We need a ring that clamps the last bearing of a robot's wrist and seals the front.

Set z 0 at the bearing's front face, forward positive. The bearing is 120 mm outside and stands 2 mm proud of the wrist housing, whose face is 134 mm across at z -2. Eight M5 screws on a 105 mm circle pass through the bearing's outer ring into the housing.

The tool flange turns in front: a 75 mm neck from z 0 to 10, then a 100 mm disc from z 10 to 26. The seal for the neck is 75 x 90 x 6. Nothing may stand beyond z 24, or it fouls tools.

The bearing sees up to 110 N m of tilt. Grease stays in; coolant splash stays out. The zero position of the axis must be visible from outside; the flange's disc has a notch for it, which at zero stands midway between two of the screws. 1,000 a year.

The ring has to press on the bearing and still seal against the housing. It therefore touches only the bearing: a lip round the bearing reaches back 1.8 mm and stops 0.2 mm short of the housing. An O-ring in that lip's face bridges the gap.

It is turned from 6061-T6 tube, with bearing register and seal seat in one chucking. The seal sits 0.5 mm deep in a 90 mm bore, against an 82 mm shoulder.

The clamping part is 9 mm thick. The M5 heads are sunk flush, so the turning disc clears them by 1 mm. At 110 N m the most loaded screw takes 4 x 110 / (8 x 0.105) = 520 N, little for an M5.

Outside, a rim 136 mm across runs forward to z 20. It surrounds the rear 10 mm of the disc and keeps direct splash off the seal. A 4 mm notch in its front edge marks zero.

When the wrist points up, a closed rim would hold coolant 11 mm deep over the seal. Four 6 mm holes drilled radially through the rim drain it. They lie midway between screws, 45 degrees from the notch. Centred at z 11.5, they cut 0.5 mm into the floor at z 9, so no sill is left. Splash that enters a hole mostly strikes the edge of the disc. The 2.5 mm pocket left over the seal is packed with grease at assembly.

The model, in CadQuery:

```python
"""Nose ring."""

import cadquery as cq

LEAD_IN = 0.5
CLEARANCE = {3: 3.4, 4: 4.5, 5: 5.5, 6: 6.6, 8: 9, 10: 11}
COUNTERBORE = {3: 6.5, 4: 8, 5: 10, 6: 11, 8: 15, 10: 18}
GROOVE_W = 2.8
GROOVE_DEPTH = 1.55
MARK_D, MARK_DEPTH = 4, 6  # a notch on each side of every joint: the two line up at the axis's zero
ROLLER_D = 120
ROLLER_W = 15
ROLLER_OUTER_CIRCLE = 105
ROLLER_HOLES = 8
HUB_SEAL = (75, 90, 6)
SEAL_SINK, SEAL_SHOULDER_D = 0.5, 82  # a hub seal lies under the face that it is pressed in from, on a shoulder
NOSE_R, NOSE_SEAM, NOSE_END = 67, 72, 94
J6_SEAT, NOSE_RING_T, NOSE_RECESS_D = 59, 9, 117
NOSE_O_RING, NOSE_GAP = 127, 0.2  # the nose ring clamps the bearing, and stands off the housing
NOSE_DRAIN_D, NOSE_DRAIN_DIP = 6, 0.5  # holes through the rim; they dip so far into the floor that no sill holds coolant
NOSE_SCREW_D, NOSE_SCREW_SEAT = 5, 4

J6_FRONT = J6_SEAT + ROLLER_W
NOSE_LIP = J6_FRONT - NOSE_SEAM - NOSE_GAP

bore_r, shoulder_r = HUB_SEAL[1] / 2, SEAL_SHOULDER_D / 2
roller_r, recess_r, rim_r = ROLLER_D / 2, NOSE_RECESS_D / 2, NOSE_R + 1
seal_top = HUB_SEAL[2] + SEAL_SINK
top = NOSE_END - J6_FRONT

# (radius, height), with a chamfer on each square outside edge
NOSE_RING = [
    (bore_r, LEAD_IN), (bore_r + LEAD_IN, 0),
    (roller_r, 0),
    (roller_r, -NOSE_LIP + LEAD_IN), (roller_r + LEAD_IN, -NOSE_LIP),
    (rim_r - LEAD_IN, -NOSE_LIP), (rim_r, -NOSE_LIP + LEAD_IN),
    (rim_r, top - 3), (rim_r - 3, top),
    (recess_r + LEAD_IN, top), (recess_r, top - LEAD_IN),
    (recess_r, NOSE_RING_T),
    (shoulder_r + LEAD_IN, NOSE_RING_T), (shoulder_r, NOSE_RING_T - LEAD_IN),
    (shoulder_r, seal_top + LEAD_IN), (shoulder_r + LEAD_IN, seal_top),
    (bore_r, seal_top),
]

ring = cq.Workplane("XZ").polyline(NOSE_RING).close().revolve(360, (0, 0, 0), (0, 1, 0))

# clearance holes, with the heads sunk in the floor
ring = (
    ring.copyWorkplane(cq.Workplane("XY", origin=(0, 0, NOSE_RING_T)))
    .polarArray(ROLLER_OUTER_CIRCLE / 2, 22.5, 360, ROLLER_HOLES)
    .cboreHole(CLEARANCE[NOSE_SCREW_D], COUNTERBORE[NOSE_SCREW_D], NOSE_RING_T - NOSE_SCREW_SEAT)
)

# An O-ring's groove. Its depth counts from the face that the O-ring seals against.
groove = (
    cq.Workplane("XY", origin=(0, 0, NOSE_SEAM - J6_FRONT))
    .circle((NOSE_O_RING + GROOVE_W) / 2)
    .circle((NOSE_O_RING - GROOVE_W) / 2)
    .extrude(GROOVE_DEPTH)
)
ring = ring.cut(groove)

# zero mark
mark = cq.Workplane("XY", origin=(0, recess_r, top)).circle(MARK_D / 2).extrude(-MARK_DEPTH)
ring = ring.cut(mark)

# drains, from just inside the rim outward
drain = (
    cq.Workplane("YZ", origin=((NOSE_RECESS_D - 3) / 2, 0, NOSE_RING_T - NOSE_DRAIN_DIP + NOSE_DRAIN_D / 2))
    .circle(NOSE_DRAIN_D / 2)
    .extrude(15)
)
for angle in (45, 135, 225, 315):
    ring = ring.cut(drain.rotate((0, 0, 0), (0, 0, 1), angle))

result = ring
```
